Design the small piece that passes a pressure capsule's movement to the gauge's pointer mechanism. The capsule's front is 0.08 mm 316L foil, flat over the middle 11 mm, and moves forward 1.6 mm at 10 kPa. Zero is the foil's front face at rest, on the capsule's axis.

- A steel ball of 2.5 mm rests on your piece at height 2.5 mm, with about 0.3 N. It wanders 0.1 mm sideways over the stroke, and friction there shows as reading error.
- Two fixed lugs end at height 2.26 mm. Their nearest corners are 4.1 and 4.5 mm from the axis, on opposite sides. Your piece must meet both after 1.76 mm of travel, about 11 kPa. At 12 kPa they then take at most 2.6 N (0.001 N/mm² x 2,640 mm²).
- A 3.5 mm shaft crosses 5 mm to one side, its axis at height 4.8 mm.

It works in air at -60 to +60 °C. Quantity: 8,000 a year.

The ball and the lugs need contact at different heights, so the pad is a low foot with a post on it.

The foot is 0.5 mm thick, because 2.26 - 0.5 leaves the 1.76 mm of travel before the stop. At 11 mm across it fills the foil's flat centre and reaches 1.4 and 1.0 mm under the two lugs. Below about 9 mm it would miss one of them, and the overload would tip the capsule.

The post rises to 2.5 mm and is 4 mm across. Its side stays more than 1.25 mm from the shaft as it rises. A full-width pad of that height would already stand higher than the lugs' ends. The flat top, 3.6 mm across inside its chamfer, is ample for a ball that wanders 0.1 mm.

I chose 316 because the foot is welded to 316L foil. The pad is turned from bar, with a fine cut on the top face to keep the ball's friction low.

The model, in OpenSCAD:

```openscad
// Contact pad.

$fn = 96;

pad_d = 4;
pad_h = 2.5;
pad_foot_d = 11;
pad_foot_h = 0.5;

// A solid of revolution about Z, from the [diameter, z] corners of its outside.
module turned(outline) {
    rotate_extrude()
        polygon([
            [0, outline[0][1]],
            for (p = outline) [p[0] / 2, p[1]],
            [0, outline[len(outline) - 1][1]]
        ]);
}

pad = [
    [pad_foot_d, 0],
    [pad_foot_d, pad_foot_h],
    [pad_d, pad_foot_h],
    [pad_d, pad_h - 0.2],
    [pad_d - 0.4, pad_h]
];

turned(pad);
```
